Needed: 120 a year, two for each robot. The part closes one end of a curved polyurethane buffer, carries it along a track, and spreads the blow when a turning column is stopped.

Measured from the column's axis, with the track's top at z = 0:
- The buffer's end is flat, from radius 251 to 304 and from z = 1 to 101. The part is bonded to it and may be 20 mm thick; its outer face lies on a radial plane.
- A guide groove in the track runs from radius 267 to 287, 4 mm deep.
- Side walls stand at radius 248 and 308.
- The column's dog presses inside radius 288, from z = 41 to 101.
- The track's end wall supports the width up to z = 36, except where the groove's half-round end cuts into it from radius 267 to 287, and above that only outside radius 294. Its cast face leans back by 1.5°, from the radial plane at z = 0 to 2.7 mm behind it at the top.
- The force is 105 kN, spread evenly by the buffer. The track is greased.

Neither the dog nor the end wall backs the whole buffer, so this plate has to bridge the rest. The buffer presses with 105,000 / (53 × 100) = 19.8 N/mm². Taken as a cantilever, the longest unsupported 43.8 mm, from radius 294 in to the buffer's edge, gives 19.8 × 43.8² / 2 / (20² / 6) = 285 N/mm². S355 at the full 20 mm stands that. The groove's end in the wall leaves only 20 mm to bridge between two supports. The buffer presses above the plate's foot, so the plate tips back by 1.5° and lies against the leaning wall.

The plate is 55 by 102 mm, 1 mm larger than the buffer above and below. It therefore slides on its own foot and holds the polyurethane off the track. At the bonded face, 20 mm off the radial plane, the buffer reaches from 250.2 to 303.3 mm along the plate, which so stands out by 0.2 mm inside and 1.7 mm outside.

A tongue reaches 3 mm into the 4 mm groove. A flat plate in a curved groove comes closest to the outer wall at its far face, so the tongue is 18.9 mm wide and not 19.6. That keeps about 0.2 mm at both walls.

The whole outline, tongue included, is one laser cut. The plate is tumbled and zinc plated.

The model, in CadQuery:

```python
"""Buffer shoe. X is the distance from the column's axis, Y the height from the buffer's middle, which lies 51 above the track's top, and Z runs through the thickness."""

import math
import cadquery as cq

TRAIL_R, TRAIL_H, SHOE_T, SHOE_OVER = (251, 304), 100, 20, 1  # the buffer's radii and height; the shoe's thickness, and how far its outline is drawn past them
GUIDE_R, GUIDE_W, GUIDE_DEPTH, GUIDE_PLAY = 277, 20, 4, 0.2  # a tongue under each shoe runs in a groove of the track

tongue_x0 = GUIDE_R - GUIDE_W / 2 + GUIDE_PLAY
tongue_x1 = math.sqrt((GUIDE_R + GUIDE_W / 2) ** 2 - SHOE_T ** 2) - GUIDE_PLAY
tongue_h = TRAIL_H / 2 + GUIDE_DEPTH

tongue = (
    cq.Workplane("XY", origin=(tongue_x0, -tongue_h, 0))
    .box(tongue_x1 - tongue_x0, tongue_h, SHOE_T, centered=False)
)

result = (
    cq.Workplane("XY", origin=((TRAIL_R[0] + TRAIL_R[1]) / 2, 0, 0))
    .box(TRAIL_R[1] - TRAIL_R[0] + 2 * SHOE_OVER, TRAIL_H + 2 * SHOE_OVER, SHOE_T, centered=(True, True, False))
    .edges("|Z")
    .fillet(4)
    .union(tongue)
)
```
